Heights are from the underside of a drill's feed beam.
- The part closes the beam's front end and carries the buffer that is pressed against the rock.
- Beam end: 230 mm wide, 200 mm high, with M10 threads 101 mm to each side of the middle at heights 30 and 170 mm.
- Buffer stem: a 140 mm round steel boss on the front face, centred at height 215 mm.
- Rod guide: a 40 mm thick steel block, 140 mm wide at its foot, against the rear face from height 235 mm up.
- The drill rod runs at height 380 mm with a 64 mm bit, which must run clear of this part.
- Push against the rock: 65 kN.
- It must come off for work inside the beam. Wet rock dust; 36 a year.

The push comes in 15 mm above the beam's top edge, so it tries to tip the plate: 65 kN × 15 mm = 0.98 kN·m. Across the 250 mm width at that edge, 20 mm of S355 sees about 59 MPa. The two lower bolts hold the tipping with roughly 3 kN each. Four M10 screws through 11 mm holes are therefore enough, and the plate comes off with them.

It is a flat laser-cut blank. The lower part covers the beam's end, with corners of 25 mm radius. Above the beam it tapers to 140 mm wide at height 315 mm. That gives the rod guide 80 mm of height to be welded against, and keeps the top edge 33 mm below the bit. The buffer stem is welded to the front.

The model, in CadQuery:

```python
"""Nose plate."""

import math
import cadquery as cq

BOTH = (-1, 1)
END_T = 20
RAIL_Z = (30, 170)
END_BOLTS = [(s * 101, z) for s in BOTH for z in RAIL_Z]

CORNER_Y, CORNER_R = 100, 25
LOW_Z, HIGH_Z = 15, 200
TOP_Y, TOP_Z = 70, 315

# where the sloping side leaves the upper round corner
dy, dz = TOP_Y - CORNER_Y, TOP_Z - HIGH_Z
angle = math.atan2(dz, dy) - math.acos(CORNER_R / math.hypot(dy, dz))
tangent = (CORNER_Y + CORNER_R * math.cos(angle), HIGH_Z + CORNER_R * math.sin(angle))

result = (
    cq.Workplane("YZ")
    .moveTo(0, LOW_Z - CORNER_R)
    .lineTo(CORNER_Y, LOW_Z - CORNER_R)
    .tangentArcPoint((CORNER_Y + CORNER_R, LOW_Z), relative=False)
    .lineTo(CORNER_Y + CORNER_R, HIGH_Z)
    .tangentArcPoint(tangent, relative=False)
    .lineTo(TOP_Y, TOP_Z)
    .lineTo(0, TOP_Z)
    .mirrorY()
    .extrude(END_T / 2, both=True)
    .faces(">X")
    .workplane(origin=(0, 0, 0))
    .pushPoints(END_BOLTS)
    .hole(11)
)
```
